- Carries a safety scanner and a drop sensor at each rear corner of a driverless sweeper. This is the left one; the right is its mirror image.
- Datum: x from the machine's centre plane, y rearward from the rear axle. The top face lies 118 mm above the floor.
- Steel to join, all 6 mm thick: a side wall, outer face x = 420, ending at y = 270; and a cross plate, rear face y = 53, reaching x = 443 at this height.
- Scanner: 80 × 80 mm, 0.67 kg, centred at (438, 320), two M4 screws at x ± 26.
- Drop sensor: 0.09 kg at (500, 193), two M4 screws at y ± 12.
- Keep clear of the tyre, x = 465 to 545, which ends at y = 152, and of a hopper that rises past at x = 389.
- Jolts of 10 g. Hands reach here. Our deburring tumbler takes 300 mm.
- 200 a year.

One flat plate reaches both sensors, so I laser-cut it from mild steel and weld it along the side wall and to the cross plate. The scanner sits only 50 mm beyond the wall's end, and 10 g on both sensors is about 75 N, so strength is no issue. I take 6 mm to match the two plates it is welded to.

The outline follows the obstacles. A narrow neck runs inside the tyre, then a tab steps out behind it to x = 512 for the drop sensor. The nearest point to the tyre is the rounded inner corner, about 14 mm away. Under the scanner the plate is 72 mm wide, and its inner edge at x = 402 leaves the hopper 13 mm.

It is 297 mm long, which just fits the tumbler, so its edges are rounded there before welding. Four 4.5 mm holes take the sensor screws from below.

The part in build123d (millimetres):

```python
"""Scanner shelf. The left one. It is welded along the side wall's tail and to the cross plate, here called the yoke, and carries a drop sensor behind the tyre.

The rear axle lies at y = 25 here, so every y is 25 more than in the brief. z = 0 is the middle of the plate's thickness, 115 above the floor.
"""

import math
from build123d import *

PLAN = Plane.XY
ADD = Mode.ADD
CUT = Mode.SUBTRACT
CLEAR = {3: 3.4, 4: 4.5, 5: 5.5, 6: 6.6, 8: 9, 10: 11, 12: 13.5}  # ISO 273, medium


def grid(us, vs):
    return [(u, v) for u in us for v in vs]


def outline(*corners, mode=ADD):
    """Adds a polygon to the open sketch. A third number rounds that corner."""
    points, marks = [Vector(c[0], c[1]) for c in corners], []
    for k, (corner, point) in enumerate(zip(corners, points)):
        if len(corner) < 3 or not corner[2]:
            marks.append([point])
            continue
        back, on = (points[k - 1] - point).normalized(), (points[(k + 1) % len(points)] - point).normalized()
        half = math.acos(back.dot(on)) / 2
        leg = corner[2] / math.tan(half)
        marks.append([point + back * leg, point + (back + on).normalized() * (corner[2] / math.sin(half) - corner[2]), point + on * leg])
    edges = []
    for here, after in zip(marks, marks[1:] + marks[:1]):
        if len(here) == 3:
            edges.append(Edge.make_three_point_arc(*here))
        if (after[0] - here[-1]).length > 1e-6:
            edges.append(Edge.make_line(here[-1], after[0]))
    face = Face(Wire(edges))
    add(face if face.normal_at().Z > 0 else -face, mode=mode)


def discs(diameter, places, mode=CUT):
    with Locations(*places):
        Circle(diameter / 2, mode=mode)


WALL_IN = 414
WALL_T = 6
WALL_TAIL = 295
WALL_OUT = WALL_IN + WALL_T
YOKE_Y = 72
YOKE_HALF = 456
SCANNER_SCREWS = grid((0,), (-26, 26))
REAR_SCANNER_AT = (438, 345)
SCANNER_SHELF_T = 6
DROP_SCREWS = grid((-12, 12), (0,))
REAR_DROP_AT = (500, 218)

(x, y), (drop_x, drop_y) = REAR_SCANNER_AT, REAR_DROP_AT
with BuildPart() as shelf:
    with BuildSketch(PLAN):
        outline((WALL_OUT, YOKE_Y + WALL_T), (YOKE_HALF - 16, YOKE_Y + WALL_T), (YOKE_HALF - 4, drop_y - 26, 15), (drop_x + 12, drop_y - 22, 8), (drop_x + 12, drop_y + 22, 8), (x + 36, y - 60, 30),
                (x + 36, y + 30, 12), (x - 36, y + 30, 12), (x - 36, y - 30, 8), (WALL_OUT, WALL_TAIL + 5, 8))
        discs(CLEAR[4], [(x + across, y) for _, across in SCANNER_SCREWS] + [(drop_x, drop_y + along) for along, _ in DROP_SCREWS])
    extrude(amount=SCANNER_SHELF_T / 2, both=True)

result = shelf.part
```
